A robot's lifting column ends its 800 mm downward stroke when this piece, hung under a bracket at the column's top, meets the rim of a shock absorber, its hard stop, which is 1,072 mm below the bracket's underside while the column is up; the absorber's plunger stands 25 mm higher until the piece pushes it in. The bracket has a pilot recess 20.1 mm in diameter and 5 mm deep, with an 11 mm hole above it; the blow is about 3.6 kN, and the nearest walls that the piece passes are 15.5 mm from its axis. An inductive switch with 2 mm range, its face 14.5 mm from the axis and 659 mm below the raised bracket's underside, must answer after 387 mm of travel, for about 0.15 s at 500 mm/s; 60 are needed a year.

The stroke sets the length: 1,072 less 800 leaves 272 below the bracket, and 5 more go into the recess, so the rod is 277 long. At 20 diameter it would buckle only at about 55 kN, against a blow of 3.6 kN.

The same rod can work the switch. Its lower 75 mm is a collar of 26, which passes the switch at 1.5. The plain rod above is 4.5 away, out of range, so the signal ends with the collar: 75 mm at 500 mm/s is 0.15 s. The collar starts at the tip, which reaches the switch after 387. It keeps 2.5 from the nearest wall.

I turn rod and collar in one from bright C45 bar, with the tailstock because it is slender. The top has an M10 thread 21 deep. Zinc keeps it from rusting.

The part in CadQuery (millimetres):

```python
"""Stop rod, upright as it hangs: the origin is the middle of its lower tip, and the bracket's underside is at z = 272."""

import math
import cadquery as cq

PITCH = {3: 0.5, 4: 0.7, 5: 0.8, 6: 1, 8: 1.25, 10: 1.5, 12: 1.75, 14: 2, 16: 2, 20: 2.5}
LEAD_IN = 0.5
COLUMN_Z = (675, 1895)
HEAD_T = 12
HEAD_TOP = COLUMN_Z[1] + HEAD_T
STOP_ROD_D = 20
STOP_COLLAR = (26, 75)
STOP_ROD_Z = 1635
STOP_ROD_TAP = 21
STOP_ROD_SEAT = 5


def thread(plane, d, depth):
    """Tapped holes; a blind one is drilled three pitches deeper."""
    pitch = PITCH[d]
    drill = math.ceil((d - pitch) * 10 - 1e-6) / 10
    tap = cq.Workplane(plane).circle(d / 2).extrude(-depth)
    return tap.union(cq.Workplane(plane).circle(drill / 2).extrude(-(depth + 3 * pitch)))


length = HEAD_TOP + STOP_ROD_SEAT - STOP_ROD_Z
rod = (
    cq.Workplane("XY")
    .circle(STOP_ROD_D / 2)
    .extrude(length)
    .union(cq.Workplane("XY").circle(STOP_COLLAR[0] / 2).extrude(STOP_COLLAR[1]))
    .faces("<Z").edges().chamfer(1)
    .faces(">Z").edges().chamfer(LEAD_IN)
    .cut(thread(cq.Plane(origin=(0, 0, length)), 10, STOP_ROD_TAP))
)

result = rod
```
